Each of the two rollers of a pool-cleaning robot turns on an axle that stands still. Distances are from the roller's middle along the axis, in mm.
- Each side panel has a socket of 10.25 bore, from 191.9 out to 202. Its end wall is 3 thick and takes an M4 x 10 screw with a locking patch from outside.
- The roller runs on plastic bushes of 10.2 bore, centred at about 152 and 186 on each side.
- Worst load at one end: 230 N, taken as if the inner bush carried it all.
- The bushes run wet, in chlorinated water with grit, without seals or grease.
- A dealer must be able to take it out with a screwdriver.
- 40,000 a year.

With the load 45 mm from its support, the bending moment is 230 x 45 x 349 / 394 = 9.2 N m. A 10 mm bar has a section modulus of 98 mm³, so the stress is about 94 MPa, well under the yield of stainless 316. That grade also stands chlorinated water, and its bright surface serves as the bushes' journal as it comes.

The bar is 404 mm long, so it fills both sockets to their end walls. A plain diameter from end to end means turning only at the ends: face, chamfer 0.5 mm, drill and tap.

The M4 threads are 10 mm deep. A 10 mm screw through the 3 mm wall engages 7 mm and does not bottom. The two screws tie the side panels to the axle; with them and the panel's other screws out, a panel can be drawn off its end. Nothing keys the round bar, though, so the locking patch of the last screw would turn the bar with it. With the first panel off, the dealer therefore puts its screw back, tight, into the bar's bare end and holds it there with a second screwdriver while undoing the far one.

The model, in build123d:

```python
"""Axle."""

import math
from functools import cache
from build123d import *

WALL = 3
LEAD = 0.5  # lead-in chamfers
DECK_Y = 205
AXLE_D = 10
AXLE_Y = DECK_Y - WALL
AXLE_TAP, AXLE_DRILL = 10, 13
Z = Vector(0, 0, 1)


def pin(at, way, d, length, draft=0):
    """A round boss or hole from a point; with draft it narrows along its way."""
    plane = Plane(at, z_dir=way)
    if not draft:
        return Solid.make_cylinder(d / 2, length, plane)
    return Solid.make_cone(d / 2, d / 2 - length * math.tan(math.radians(draft)), length, plane)


def turned(points):
    """A profile (r, z) revolved about Z."""
    return Solid.revolve(Face(Wire.make_polygon([(r, 0, z) for r, z in points])), 360, Axis.Z)


@cache
def make_axle():
    with BuildPart() as p:
        Cylinder(AXLE_D / 2, 2 * AXLE_Y)
        chamfer(p.edges().filter_by(GeomType.CIRCLE), LEAD)
        for s in (1, -1):
            add([pin((0, 0, s * AXLE_Y), Z * -s, 4, AXLE_TAP), turned([(0, s * AXLE_Y), (1.65, s * AXLE_Y), (1.65, s * (AXLE_Y - AXLE_DRILL)), (0, s * (AXLE_Y - AXLE_DRILL - 1))])],
                mode=Mode.SUBTRACT)
    return p.part


result = make_axle()
```
